Background: a 6 kg camera drone stands on four feet, one beneath the root of each arm. The feet set its height and take its landings.

- The floor's underside is 19 mm above the ground.
- Two M4 screws, 20 mm apart along the arm, come up from below and also hold the arm. Take the point midway between them as datum.
- Each screw sits in a metal sleeve 8 mm in diameter that reaches 5 mm down from the floor and ends in a flange 13 mm across and 1.5 thick. The sleeve takes the screw's force.
- Against the floor, stay within 40 mm along the arm and 33 across, centred on the datum; beams and screw heads lie beyond.
- Spread the stance outward where possible.
- Worst load: 90 N on one foot, a 3 g landing on two feet.
- 240 a year.

A splayed block with deep screw wells suits powder printing in PA12: it needs no tooling and no draft, and nylon takes knocks.

The top is a pad 37 × 32 mm and 5 mm thick, equal to the sleeve's length above its flange. The flange therefore holds the pad against the floor while the metal carries the screw's clamping force, so the nylon cannot creep and loosen the arm.

Below the pad the body tapers to a 22 × 30 mm sole, set 16 mm outward of the datum. That widens the stance without taking more room at the floor. Even with the screw well cutting into it, the sole keeps about 500 mm², so 90 N presses at roughly 0.2 MPa.

Two wells, 13.6 mm across, run 14 mm up from below and pass flange, screw head and key. The sleeve holes are 8.3 mm, because printed holes need about 0.3 mm of play.

CAD program (FreeCAD, mm):

```python
"""Foot."""

import math

import FreeCAD as App
import Part
from FreeCAD import Vector

PRINT_PLAY = 0.3
FOOT_H = 19
ROOT_MID = 68
ROOT_SCREWS = (58, 78)
FOOT_TOP, FOOT_SOLE, FOOT_SPLAY, FOOT_PAD = (37, 32), (22, 30), 16, 5
FOOT_SLEEVE_D = 8
FOOT_FLANGE = (13, 1.5)


def rounded_rectangle(length, width, radius, center):
    x, y = length / 2, width / 2
    a, b = x - radius, y - radius
    m = radius * math.sqrt(0.5)
    edges = [
        Part.LineSegment(Vector(x, -b, 0), Vector(x, b, 0)),
        Part.Arc(Vector(x, b, 0), Vector(a + m, b + m, 0), Vector(a, y, 0)),
        Part.LineSegment(Vector(a, y, 0), Vector(-a, y, 0)),
        Part.Arc(Vector(-a, y, 0), Vector(-a - m, b + m, 0), Vector(-x, b, 0)),
        Part.LineSegment(Vector(-x, b, 0), Vector(-x, -b, 0)),
        Part.Arc(Vector(-x, -b, 0), Vector(-a - m, -b - m, 0), Vector(-a, -y, 0)),
        Part.LineSegment(Vector(-a, -y, 0), Vector(a, -y, 0)),
        Part.Arc(Vector(a, -y, 0), Vector(a + m, -b - m, 0), Vector(x, -b, 0)),
    ]
    wire = Part.Wire([e.toShape() for e in edges])
    return wire.translated(center)


screws = [(r - ROOT_MID, 0) for r in ROOT_SCREWS]
sole = rounded_rectangle(*FOOT_SOLE, 5, Vector(FOOT_SPLAY, 0, 0))
pad = rounded_rectangle(*FOOT_TOP, 8, Vector(0, 0, FOOT_H - FOOT_PAD))
foot = Part.makeLoft([sole, pad], True, False)
foot = foot.fuse(Part.Face(pad).extrude(Vector(0, 0, FOOT_PAD))).removeSplitter()
for x, y in screws:
    hole = Part.makeCylinder((FOOT_SLEEVE_D + PRINT_PLAY) / 2, FOOT_H + 2, Vector(x, y, -1))
    bore = Part.makeCylinder(FOOT_FLANGE[0] / 2 + PRINT_PLAY, FOOT_H - FOOT_PAD + 1, Vector(x, y, -1))
    foot = foot.cut(hole.fuse(bore))

result = foot.removeSplitter()
Part.show(result)
```
